- What it does: keeps a loose tote from sliding on the flat deck of a delivery robot.
- Datum: the deck's top face above the drive axle; x toward the tail.
- Edges around it: a front rim whose inner face is an arc of 680 mm radius, crossing the centreline at x -197 mm. A tail rim whose inner face crosses at x 335 mm on a 197 mm radius and runs on into flanks of 407 mm radius. Two side walls, 460 mm apart.
- The rims stand 16 mm above the deck and must stay at least 10 mm above this part.
- The deck's fixing screws lie flush underneath and must be reachable.
- Load: a 400 x 300 mm tote, 100 kg in all, in stops of up to 2.7 m/s².
- One per robot, 100 robots a year.

Holding 100 kg at 2.7 m/s² takes 270 N, a friction of 0.28 under 981 N. Rubber gives that on a plastic tote with margin, so nothing needs to clamp it. A 3 mm sheet leaves the rims 13 mm proud.

The mat lies loose. Rims and side walls already keep it in place, and without glue it lifts straight off the deck's screws. It stays 0.5 mm short of the rims and 1 mm short of each wall, which makes it 531 mm long and 458 mm wide.

The laser cuts the outline and, in the same setting, engraves grooves 1 mm wide and 0.3 mm deep. They form triangles in rows 37 mm apart. No mould is needed.

The model, in FreeCAD:

```python
"""Mat."""

import math

import FreeCAD as App
import Part
from FreeCAD import Vector

HALF_W = 300
SEAM_X = -14
TAIL_X, TAIL_R = 373, 235
TAIL_C = TAIL_X - TAIL_R
FLANK_R = ((TAIL_C - SEAM_X) ** 2 / (HALF_W - TAIL_R) + HALF_W + TAIL_R) / 2
FLANK_END = math.degrees(math.atan2(FLANK_R - HALF_W, TAIL_C - SEAM_X))
MAT_T = 3
RIM_INSET = 18
RIM_W = 20
FRONT_RIM_X = -217
FRONT_RIM_R = 700
MAT_ROW, MAT_NODE_X, GROOVE_W, GROOVE_DEPTH = 37, 301, 1, 0.3
POD_IN = 230


def polar(centre, radius, angle):
    return Vector(centre[0] + radius * math.cos(math.radians(angle)), centre[1] + radius * math.sin(math.radians(angle)), 0)


def mat_outline():
    inset = RIM_INSET + RIM_W + 0.5
    half_w = POD_IN - 1
    tail_r = TAIL_R - inset
    flank_c, flank_r = (SEAM_X, HALF_W - FLANK_R), FLANK_R - inset
    front_c, front_r = (FRONT_RIM_X + FRONT_RIM_R, 0), FRONT_RIM_R - RIM_W - 0.5

    # the flanks and the front end at the straight sides
    side_bearing = math.degrees(math.asin((half_w - flank_c[1]) / flank_r))
    front_bearing = 180 - math.degrees(math.asin(half_w / front_r))

    tail = polar((TAIL_C, 0), tail_r, FLANK_END)
    flank = polar(flank_c, flank_r, (FLANK_END + side_bearing) / 2)
    side = polar(flank_c, flank_r, side_bearing)
    front = polar(front_c, front_r, front_bearing)
    tail_2, flank_2, side_2, front_2 = [Vector(p.x, -p.y, 0) for p in (tail, flank, side, front)]

    return Part.Face(Part.Wire([
        Part.Arc(tail_2, Vector(TAIL_C + tail_r, 0, 0), tail).toShape(),
        Part.Arc(tail, flank, side).toShape(),
        Part.LineSegment(side, front).toShape(),
        Part.Arc(front, Vector(front_c[0] - front_r, 0, 0), front_2).toShape(),
        Part.LineSegment(front_2, side_2).toShape(),
        Part.Arc(side_2, flank_2, tail_2).toShape(),
    ]))


side, tiles = MAT_ROW / math.cos(math.radians(30)), []
for back, turn in ((1 / 3, 180), (2 / 3, 0)):  # the raised triangles between the grooves
    corners = [polar((0, 0), MAT_ROW * 2 / 3 - GROOVE_W, turn + a) for a in (0, 120, 240)]
    tile = Part.Face(Part.makePolygon(corners + corners[:1]))
    tiles += [
        tile.translated(Vector(MAT_NODE_X - (row + back) * MAT_ROW, (k + (row % 2 + (turn > 0)) / 2) * side, 0))
        for row in range(-1, 14)
        for k in range(-6, 7)
    ]

field = Part.makePlane(4 * HALF_W, 4 * HALF_W, Vector(-2 * HALF_W, -2 * HALF_W, 0)).cut(Part.Compound(tiles))
grooves = field.translated(Vector(0, 0, MAT_T - GROOVE_DEPTH)).extrude(Vector(0, 0, MAT_T))

mat = mat_outline().extrude(Vector(0, 0, MAT_T)).cut(grooves)

result = mat
Part.show(result)
```
